The nose of a tracked robot's hull has a service opening that needs a removable cover, which also carries the whip aerial of the radio stop. The nose slopes down at 26.6° for 157 mm, then drops upright for 95 mm, with an outer bend radius of 6.1 mm between and 360 mm overall width; measured from the middle of the slope's top edge, the opening spans ±140 mm and 50 to 124 mm down, and M4 threads lie at -160, 0 and 160 across, 38 and 136 mm down. The deck's underside is level with that edge and reaches 22 mm ahead of it. The aerial has an M16 thread, a foot 26 mm across and a lock ring behind, and must stand over the opening; expect rain, mud and brushing twigs, and a need for ten covers a year.

Twigs and water come from ahead, so the cover laps over the nose's edge instead of ending at it. It is laser cut from 1.9 mm S235, bent once by 63.4° and powder coated. Rain would creep through a dry lap, so the cover is bedded on non-setting sealant all round the opening.

The upright leg is 91 mm tall and needs no screws: the bend stiffens it and the six screws on the slope hold it. The inside bend radius of 1.9 mm is smaller than the nose's 6.1 mm, so the two corners don't touch and both faces can lie flat.

At 358 mm wide, the cover laps the opening by 39 mm at each side. The aerial's 16.3 mm hole is on the centre line, 87 mm down. This is the middle of the opening, where its lock ring has room and can be reached once the cover is off.

The cover's top edge lies under the deck, so the cover is drawn about 17 mm forward before it lifts off. This edge starts 6 mm down the slope and passes 1 mm under the deck. Starting 4 mm down, it would pass only 0.1 mm under the deck, which the powder coats use up.

CAD program (FreeCAD, mm):

```python
"""Front panel, drawn in its place on the robot: x across, y forward, z up from the ground. The middle of the slope's top edge is at (0, 250, 310.1)."""

import math
import FreeCAD as App
import Part
from FreeCAD import Vector

GAUGE_14 = 1.9
CLEAR = {3: 3.4, 4: 4.5, 5: 5.5, 6: 6.6, 8: 9, 10: 11, 16: 17}  # holes for screws
HULL_Z = 65
DECK_Z = 312
HULL_TOP = DECK_Z - GAUGE_14
PANEL_X = 179
NOSE = [(250, HULL_TOP), (390, 240), (390, 145), (310, HULL_Z)]
NOSE_SCREWS = [(x, s) for x in (-160, 0, 160) for s in (38, 136)]
AERIAL_HOLE = 16
STOP_AERIAL_AT = (0, 87)

NOSE_WAY = Vector(0, NOSE[1][0] - NOSE[0][0], NOSE[1][1] - NOSE[0][1]).normalize()
NOSE_OUT = Vector(1, 0, 0).cross(NOSE_WAY)
BONNET = App.Placement(Vector(0, *NOSE[0]), App.Rotation(Vector(1, 0, 0), NOSE_WAY, NOSE_OUT))  # outer face of the hull's nose


def bore(d, at):
    return [Part.makeCylinder(d / 2, GAUGE_14 + 2, BONNET.multVec(Vector(x, y, -1)), NOSE_OUT) for x, y in at]


def make_front_panel():
    up, front = Vector(0, 0, 1), Vector(0, 1, 0)
    bottom = Vector(0, NOSE[2][0], NOSE[2][1] + 4)
    top = Vector(0, *NOSE[0]) + NOSE_WAY * 6  # the edge passes 1 mm under the deck

    # the bend: inner radius of one thickness, outer radius of two
    setback = GAUGE_14 * math.tan(front.getAngle(NOSE_OUT) / 2)
    centre = Vector(0, *NOSE[1]) - up * setback - front * GAUGE_14
    middle = (front + NOSE_OUT).normalize()
    inner = [centre + way * GAUGE_14 for way in (front, middle, NOSE_OUT)]
    outer = [centre + way * (2 * GAUGE_14) for way in (NOSE_OUT, middle, front)]

    bottom_out = bottom + front * GAUGE_14
    top_out = top + NOSE_OUT * GAUGE_14
    profile = Part.Wire([
        Part.LineSegment(bottom, inner[0]).toShape(),
        Part.Arc(*inner).toShape(),
        Part.LineSegment(inner[2], top).toShape(),
        Part.LineSegment(top, top_out).toShape(),
        Part.LineSegment(top_out, outer[0]).toShape(),
        Part.Arc(*outer).toShape(),
        Part.LineSegment(outer[2], bottom_out).toShape(),
        Part.LineSegment(bottom_out, bottom).toShape(),
    ])
    profile.translate(Vector(-PANEL_X, 0, 0))
    panel = Part.Face(profile).extrude(Vector(2 * PANEL_X, 0, 0))

    return panel.cut(bore(CLEAR[4], NOSE_SCREWS) + bore(AERIAL_HOLE + 0.3, [STOP_AERIAL_AT]))


result = make_front_panel()
Part.show(result)
```
